- Front, top and rear of the lid over two 12 V batteries on a tiller. Flat side sheets close its ends, 105 mm apart inside.
- Datum: middle of the battery tray, on the outside of its rear wall, at deck level. Y runs forward, H up.
- Tray: a rear ledge at H 137.5 with M4 nuts 38 mm each side of the middle, Y 16.5. Side walls step down to H 39 at the front, near Y 167.
- M6 nut in the tray's floor on the middle line, Y 158.5, for a long bolt from above.
- Cables leave the rear wall 40.5 mm to one side at H 48.5, 61.5 and 79, through grommets 12 mm across.
- Data plate on top: four 3 mm rivets, 72 x 108 mm apart, centred at Y 88.5.
- Load: a hand's 200 N; batteries of 5.4 kg jolting beneath.
- Rain and hosing. 300 a year.

Two folds turn one sheet into front, top and rear, with no seam across the top where water would stand. It is 1.5 mm DC01, laser-cut and folded with 1.5 mm inside radii. The side sheets are welded on, and the whole is painted.

The U is 105 mm wide, 170 long and 100 high. Its top rests on the tray's rear ledge and its front edge on the steps at H 39, so the tray carries a leaning hand.

Two 4.5 mm holes take the rear screws. A 6.6 mm hole near the front takes the long bolt, which draws the cover down onto the steps. Four 3.1 mm holes are for the data plate.

The rear wall has a notch at one corner, open at the bottom and 48 mm high. It passes the three grommets with 2 mm above the top one, so the cover lifts off with the cables in place.

CAD program (CadQuery, mm):

```python
"""Battery cover. The brief's datum lies at x = -101, y = -51.5, z = 0, and forward is -y. BOX_Z and the grommets' heights are measured from the ground, DECK_Z below deck level."""

import cadquery as cq

CLEAR = {3: 3.4, 4: 4.5, 5: 5.5, 6: 6.6, 8: 9, 10: 11}  # clearance holes
DECK_Z = 84
SKIN = 1.5
BOX_X, BOX_Y, BOX_Z = (-155, -47), (-220, -50), (123, 223)
BOX_MID = sum(BOX_X) / 2
BOX_SCREWS, TIE_Y = ((BOX_MID - 38, -68), (BOX_MID + 38, -68)), -210
BATTERY_GROMMETS = [(-141.5, z) for z in (132.5, 145.5, 163)]
DATA_Y = -140
DATA_RIVETS = (72, 108)

BOX_TOP, BOX_LOW = BOX_Z[1] - DECK_Z, BOX_Z[0] - DECK_Z

y0, y1 = BOX_Y
width = BOX_X[1] - BOX_X[0] - 2 * SKIN
base = cq.Workplane("XY", origin=(BOX_MID, (y0 + y1) / 2, BOX_LOW))
inside = (
    base.rect(width, y1 - y0 - 2 * SKIN)
    .extrude(BOX_TOP - BOX_LOW - SKIN)
    .edges("|X and >Z")
    .fillet(SKIN)
)
cover = (
    base.rect(width, y1 - y0)
    .extrude(BOX_TOP - BOX_LOW)
    .edges("|X and >Z")
    .fillet(2 * SKIN)
    .cut(inside)
)

x, z = BATTERY_GROMMETS[-1]
notch = cq.Workplane("XY", origin=(BOX_X[0], y1 - SKIN, 0)).box(
    x + 8 - BOX_X[0], SKIN, z + 8 - DECK_Z, centered=False
)
cover = cover.cut(notch)  # clears the grommets

cover = (
    cover.copyWorkplane(cq.Workplane("XY", origin=(0, 0, BOX_TOP)))
    .pushPoints(BOX_SCREWS)
    .hole(CLEAR[4])
    .copyWorkplane(cq.Workplane("XY", origin=(BOX_MID, TIE_Y, BOX_TOP)))
    .hole(CLEAR[6])
    .copyWorkplane(cq.Workplane("XY", origin=(BOX_MID, DATA_Y, BOX_TOP)))
    .rarray(DATA_RIVETS[0], DATA_RIVETS[1], 2, 2)
    .hole(3.1)
)

result = cover
```
